The current shunt of a forklift's motor controller bridges two supports. One is an insulated terminal; the other is this part, which also carries the whole motor current down to an aluminium block.
- The shunt must lie level, 28.6 mm above the block
- An M6 stud rises from the block through this part and the shunt; a nut on top clamps all three
- The stud's axis is 8 mm from the block's edge, and the shunt overhangs that edge
- Current: 150 A for an hour, 450 A for 10 s
- A hand may press on the shunt with 200 N, 24.5 mm outside the line of its two supports; each support takes half
- The shunt's folded wall starts 14.75 mm from the axis
- Unsealed panel in a closed compartment, air up to 50 °C
- Yearly need: 1,500

Current has to pass from the shunt to the block through two flat faces, so this is a thick brass tube with square, parallel ends. Its length is 28.6 mm, which levels the shunt.

The outside is 16 mm. With the axis 8 mm from the block's edge, that is the largest round that still stands fully on the block. The bore of 6.6 mm clears the M6 stud. This leaves 167 mm² of brass: 0.9 A/mm² at 150 A and 2.7 at 450 A.

The wide foot also steadies the shunt. Half of a 200 N push acts 24.5 - 8 = 16.5 mm outside the foot's edge, so it adds 100 x 16.5 / 8 = 206 N to the stud.

C360 is free-cutting and comes as 16 mm bar, so only the ends and the bore need machining. The second face is cut after parting off, so that both contacts are clean. The piece is tinned, because bare brass on aluminium would corrode in an unsealed panel.

The part in OpenSCAD (millimetres):

```openscad
// Shunt spacer.

$fn = 96;

THIN_NUT = 3;
WASHER_T = 1.6;
PLATE_T = 6;
SHEET_T = 0.5;
BLOCK_T = 22;
BLOCK_Z = PLATE_T + SHEET_T;
DECK = BLOCK_Z + BLOCK_T;
POST_H = 23;
POST_PROUD = 1;
POST_TOP = DECK + POST_H + POST_PROUD;
SPACER_D = 16;
SHUNT_Z = POST_TOP + WASHER_T + THIN_NUT;
SPACER_H = SHUNT_Z - DECK;
bore = 6.6;
outside = SPACER_D;
height = SPACER_H;
eps = 0.01;

module ring() {
    difference() {
        cylinder(d = outside, h = height);
        translate([0, 0, -eps])
            cylinder(d = bore, h = height + 2 * eps);
    }
}

ring();
```
